The control board of a tracked mover sits in an open-topped nylon box inside the hull, where water may drip from above. The box needs closing so that drips don't reach the board.

Outside, the box is 140 x 110 mm with 5.5 mm corner radii. Four posts inside end level with its rim. Their holes, on a 129 x 99 mm pattern about the box's middle, are 2.3 mm wide and 8.5 deep, for 2.9 x 9.5 mm tapping screws.

On each short side, a cable grommet stands out 2.2 mm from the wall, and its flange begins 3.5 mm below the rim. Cables pass 10 mm above the rim, and 10 mm is free round the box.

There is no load beyond handling. Service staff open it now and then. We build 60 a year and won't pay for a mould.

With no mould and 60 a year, the lid is sintered from PA12 powder. That lets it have a rim on its underside at no extra cost.

The rim is what keeps the board dry. The plate measures 145 x 115 mm, 2.5 mm beyond the box all round, and its edge turns down by 3 mm. Drips then fall off outside the wall instead of creeping into the joint. Three millimetres is also what the grommets allow, as their flanges begin 3.5 mm below the box's rim.

Inside the drip edge there is 0.3 mm of play on each side, so that a sintered lid drops on without filing.

The plate is 3 mm thick. A 9.5 mm screw then reaches 6.5 mm into its post and doesn't touch the bottom. The four holes are 3.4 mm wide. There is no gasket: the lid sheds drips, but it would not stand a jet.

CAD program (OpenSCAD, mm):

```openscad
// Control lid.

$fn = 96;

SIDES = [-1, 1];  // of the lid's middle, along x and along y
CLEAR_M3 = 3.4;
BOX = [140, 110];
LID_T = 3;
DRIP = 3;
eps = 0.01;

function grid(a, b) = [for (i = SIDES, j = SIDES) [i * a / 2, j * b / 2]];

LID_SCREWS = grid(BOX[0] - 11, BOX[1] - 11);

module rounded_rectangle(x, y, r) {
    offset(r = r)
        square([x - 2 * r, y - 2 * r], center = true);
}

difference() {
    translate([0, 0, -DRIP])
        linear_extrude(DRIP + LID_T)
            rounded_rectangle(BOX[0] + 5, BOX[1] + 5, 8);

    // drip edge
    translate([0, 0, -DRIP - eps])
        linear_extrude(DRIP + eps)
            rounded_rectangle(BOX[0] + 0.6, BOX[1] + 0.6, 5.8);

    for (p = LID_SCREWS)
        translate([p[0], p[1], -eps])
            cylinder(h = LID_T + 2 * eps, d = CLEAR_M3);
}
```
